This is the outer skin round the base of a household robot. Datum: floor, centre of the robot; z up, front toward -y.

- Below, it stands on a chassis ledge at z = 35, round a spigot of 167.3 mm half width, side arcs R254, corner arcs R129. Six 2.9 mm screws come up through the 2.5 mm ledge at (±166, -50.7), (±156.8, 83.4) and (±65.7, 162.5).
- Above, at z = 124, it meets the feet of the upper shell's two side pillars between y = -67 and 67, and the deck's ledge ahead of them. Both follow a rounded square of 176.5 mm half width, side arcs R296, corner arcs R123.
- Behind y = 67 a drawer passes over it, with its lower edge at z = 114.
- Front: a bumper 294 mm wide, z = 42 to 104, slides in 4 mm.
- Rear: a contact strip with a 149 x 20 mm spigot, centred at z = 64.
- Rear corners: windows of 22 x 38 mm at (±125.9, 137.3, 63), facing 48.5° from the x axis and 3° down.
- It takes knocks from furniture but no weight. It surrounds a battery: UL 94 V-0. White.
- 30,000 a year.

The shell is a ring with five openings, so I mould it in white V0 ABS. The wall is 3.2 mm thick and leans outward toward the top, which lets the core leave upward. One slide forms the bumper's opening; a second, drawn to the rear, forms the strip's opening and both window seats. The seats' sides lean so that this slide can leave them.

The bumper's opening is about 296 mm wide and leaves only about 6 mm of skin below it. A flange 2.5 mm thick turns inward along the lower edge, stiffens this strip and rests on the chassis ledge. Its inner edge clears the spigot by 0.3 mm.

Six bosses rise to 9 mm above the ledge. A 9.5 mm screw loses 2.5 mm in the ledge and has 7 mm left in the boss. Behind y = 67 the top edge drops to z = 113.6, which leaves 0.4 mm under the drawer. The strip's opening is 150 x 21 mm, so its spigot drops in with play, and a 1 mm chamfer breaks the lower edge.

The model, in CadQuery:

```python
"""Base shell."""

import math
import cadquery as cq

WALL = 2.5
LONG_DRAFT = 0.6
BOSS = 6.2
PILOT = 2.3
SIDES = (1, -1)  # left, right
BODY = (120, 47)
FOOT = (87, 34)
HALF, SHELL_WALL = 180, 3.2
RIM = 461
BROW = 299
SEAM = 124
HEM = 35
LIP_IN = 168.3
PILLAR = 69
BUMPER_FACE = 184
BUMPER_BACK = 171
BUMPER_X = 147
BUMPER_Z = (42, 104)
HEM_EDGE = 1
CORNER_ANGLE, CORNER_Z, CORNER_W, CORNER_H, CORNER_TILT = 47.5, 63, 22, 38, 3
STRIP_L = 156
STRIP_H = 28
STRIP_Z = 64
DECK = 114
HEM_SCREW_HALF, HEM_SCREW_ANGLES = 171, (-17, 28, 68, 112, 152, 197)
FRONT_ARCS = (5, 6, 7)


def slope(degrees):
    return math.tan(math.radians(degrees))


def polar(length, degrees, z=0):
    return cq.Vector(length * math.cos(math.radians(degrees)), length * math.sin(math.radians(degrees)), z)


def skin(z):
    """Half width of the body at a height."""
    return HALF - (RIM - z) * slope(LONG_DRAFT)


def pillar(z):
    """Half width of a pillar at a height."""
    return PILLAR - (BROW - z) * slope(LONG_DRAFT)


def arcs(family):
    """The plan's arcs from +x round: centre, radius less the half width, first angle, sweep."""
    past, corner = family
    turn, found = math.degrees(math.atan2(corner, corner + past)), []
    for way in range(0, 360, 90):
        found.append((polar(-past, way), past, way - turn, 2 * turn))
        found.append((polar(corner * math.sqrt(2), way + 45), past - math.hypot(corner + past, corner), way + turn, 90 - 2 * turn))
    return found


def plan(half, z, family=BODY):
    """The plan as a wire at a height."""
    edges = []
    for centre, more, start, sweep in arcs(family):
        points = [centre + polar(half + more, a, z) for a in (start, start + sweep / 2, start + sweep)]
        edges.append(cq.Edge.makeThreePointArc(*points))
    return cq.Wire.assembleEdges(edges)


def on_plan(half, degrees, family=BODY):
    """Where a ray from the middle meets the plan."""
    way = polar(1, degrees)
    for centre, more, start, sweep in arcs(family):
        along = way.dot(centre)
        point = way * (along + math.sqrt(along**2 - centre.Length**2 + (half + more) ** 2))
        if (math.degrees(math.atan2(point.y - centre.y, point.x - centre.x)) - start + 1e-6) % 360 <= sweep + 2e-6:
            return point.x, point.y


def band(profile, family=BODY, which=range(8)):
    """A profile of (half width, height) points swept round the plan's arcs."""
    parts = []
    for centre, more, start, sweep in [arcs(family)[k] for k in which]:
        section = cq.Wire.makePolygon([centre + polar(half + more, start, z) for half, z in profile], close=True)
        parts.append(cq.Solid.revolve(section, [], sweep, centre, centre + cq.Vector(0, 0, 1)))
    return cq.Workplane(obj=parts[0].fuse(*parts[1:]).clean())


def pane(length, height, r):
    """A rectangle with corners of radius r."""
    return cq.Sketch().rect(length, height).vertices().fillet(r).reset()


def cones(places, z, low, high, height):
    """Upright cones standing at z, with their radii at the low and the high end."""
    cone = cq.Solid.makeCone(low, high, height)
    return cq.Workplane("XY", origin=(0, 0, z)).pushPoints(places).eachpoint(lambda loc: cone.moved(loc), True)


def screw_bosses(body, places, root, tip, floor, d=BOSS, pilot=PILOT):
    """Bosses with their pilot holes cored down to the height floor."""
    bosses = cones(places, root, d / 2 + (tip - root) * slope(LONG_DRAFT), d / 2, tip - root)
    pins = cones(places, floor, pilot / 2 - (tip - floor) * slope(LONG_DRAFT), pilot / 2, tip - floor)
    return body.union(bosses).cut(pins)


HEM_SCREWS = [on_plan(HEM_SCREW_HALF, a, FOOT) for a in HEM_SCREW_ANGLES]


def base_skin(less=0):
    wires = [plan(skin(HEM) - less, HEM, FOOT), plan(skin(SEAM) - less, SEAM, BODY)]
    return cq.Workplane(obj=cq.Solid.makeLoft(wires, True))


def corner_plane(side):
    """The face of a rear corner window."""
    family = [foot + (body - foot) * (CORNER_Z - HEM) / (SEAM - HEM) for foot, body in zip(FOOT, BODY)]
    x, y = on_plan(skin(CORNER_Z), CORNER_ANGLE, family)
    out = cq.Vector(side * (x - family[1]), y - family[1], 0).normalized()
    return cq.Plane(
        origin=(side * x, y, CORNER_Z),
        xDir=(-out.y, out.x, 0),
        normal=(out.x, out.y, -slope(CORNER_TILT)),
    )


def corner_opening(side, outer=1, inner=-4.4, height=CORNER_H + 0.6):
    """A corner window's seat between two levels. Its sides lean so far that a slide can leave toward the rear."""
    rings = [
        pane(CORNER_W + 2 * (z + 0.5), height + 2 * (z + 0.5) * slope(5), 6).moved(cq.Location(cq.Vector(0, 0, z)))
        for z in (inner, outer)
    ]
    return cq.Workplane(corner_plane(side)).placeSketch(*rings).loft(ruled=True)


def bumper_opening():
    low, high = BUMPER_Z[0] - 0.4, BUMPER_Z[1] + 0.4
    ring = band([(BUMPER_BACK - 5, low), (BUMPER_FACE, low - 0.7), (BUMPER_FACE, high + 0.7), (BUMPER_BACK - 5, high)], which=FRONT_ARCS)
    front, back = 200, 90
    wide = BUMPER_X + 2
    narrow = wide - (front - back) * slope(LONG_DRAFT)
    window = (
        cq.Workplane("XY")
        .polyline([(-wide, -front), (wide, -front), (narrow, -back), (-narrow, -back)])
        .close()
        .extrude(200)
    )
    return ring.intersect(window)


def strip_opening():
    """Until the strip closes it, a long driver takes the bumper's screws in through it."""
    return (
        cq.Workplane("XZ", origin=(0, HALF + 10, STRIP_Z))
        .placeSketch(pane(STRIP_L - 6, STRIP_H - 7, 6))
        .extrude(32, taper=LONG_DRAFT)
    )


def drawer_opening():
    top, floor = SEAM + 1, DECK - 0.4
    front = pillar(SEAM) - 0.1
    return (
        cq.Workplane("YZ")
        .polyline([(front, top), (front + (top - floor) * slope(LONG_DRAFT), floor), (300, floor), (300, top)])
        .close()
        .extrude(300, both=True)
    )


shell = base_skin().faces("<Z").edges().chamfer(HEM_EDGE)
shell = shell.cut(base_skin(SHELL_WALL))
shell = shell.union(
    band([(LIP_IN - 0.7, HEM), (skin(HEM) - 2, HEM), (skin(HEM) - 2, HEM + WALL), (LIP_IN - 0.6, HEM + WALL)], FOOT)
)  # flange on the chassis
shell = screw_bosses(shell, HEM_SCREWS, HEM + 1, HEM + 9, HEM)
shell = shell.cut(bumper_opening()).cut(strip_opening()).cut(drawer_opening())
for s in SIDES:
    shell = shell.cut(corner_opening(s))

result = shell
```
